Two power contactors sit one behind the other in a narrow battery box, and the second has nothing to stand on. Carry it from the first one's mounting.

Datum: the inner face of the box's rear wall, y into the box, x from the middle.
- First contactor: 44 mm wide, 46 mm deep, back toward the wall. Two M4 screws come through the wall at x = ±14 into its threads.
- Second contactor: the same type, 200 g, turned a quarter. Its mounting face lies in the plane x = 24, with M4 threads at y = 61 and 89, level with the first pair. A copper link already fixes this place.
- Batteries stand at x = ±31, and screw heads must clear them too.

The robot walks, so expect constant shaking. Five needed yearly.

One bend does it. A strip of 2 mm 5052, 28 mm high, lies flat behind the first contactor and turns forward beside both of them, with a 2 mm inside radius. 5052 takes that bend without cracking, and laser cutting needs no tooling.

The short leg has two 4.5 mm holes at x = ±14, so the first contactor's own screws clamp it against the wall. The long leg reaches to y = 97 and has two more holes for the second contactor.

Its outer face is at x = 26, which leaves 5 mm to the battery. Button heads, 2.2 mm high, fit in that.

The strip stands on edge, so weight bends it the stiff way. Sideways it is weaker: 200 g at 75 mm gives 147 Nmm on 18.7 mm³, or 8 MPa for each g of shaking, small for this alloy.

CAD program (CadQuery, mm):

```python
"""Contactor bracket."""

import cadquery as cq

CLEAR = {2.5: 2.9, 3: 3.4, 4: 4.5, 5: 5.5, 6: 6.6}
BOX_END = -464

# the bracket of both contactors
SHELF_THICK = 2
SHELF_HALF = 24
SHELF_SECOND = 75
SHELF_Z = (-452, -424)
SHELF_END = SHELF_SECOND + 22


def pump_holes(middle):
    return [(middle + x, BOX_END + 20) for x in (-14, 14)]


def make_contactor_bracket():
    """Is clamped between the wall and the first contactor, and reaches forward to carry the second.

    x and y count from the brief's datum; z = 0 is at the robot's hips, 444 above the screws.
    """
    t, half = SHELF_THICK, SHELF_HALF
    bracket = (
        cq.Workplane("XY", origin=(0, 0, SHELF_Z[0]))
        .moveTo(-half, 0)
        .lineTo(half - t, 0)
        .tangentArcPoint((half + t, 2 * t), relative=False)
        .lineTo(half + t, SHELF_END)
        .lineTo(half, SHELF_END)
        .lineTo(half, 2 * t)
        .tangentArcPoint((half - t, t), relative=False)
        .lineTo(-half, t)
        .close()
        .extrude(SHELF_Z[1] - SHELF_Z[0])
    )
    first = cq.Workplane("XZ").pushPoints(pump_holes(0)).circle(CLEAR[4] / 2).extrude(-t)
    second = (
        cq.Workplane("YZ", origin=(half, 0, 0))
        .pushPoints(pump_holes(SHELF_SECOND))
        .circle(CLEAR[4] / 2)
        .extrude(t)
    )
    return bracket.cut(first).cut(second)


result = make_contactor_bracket()
```
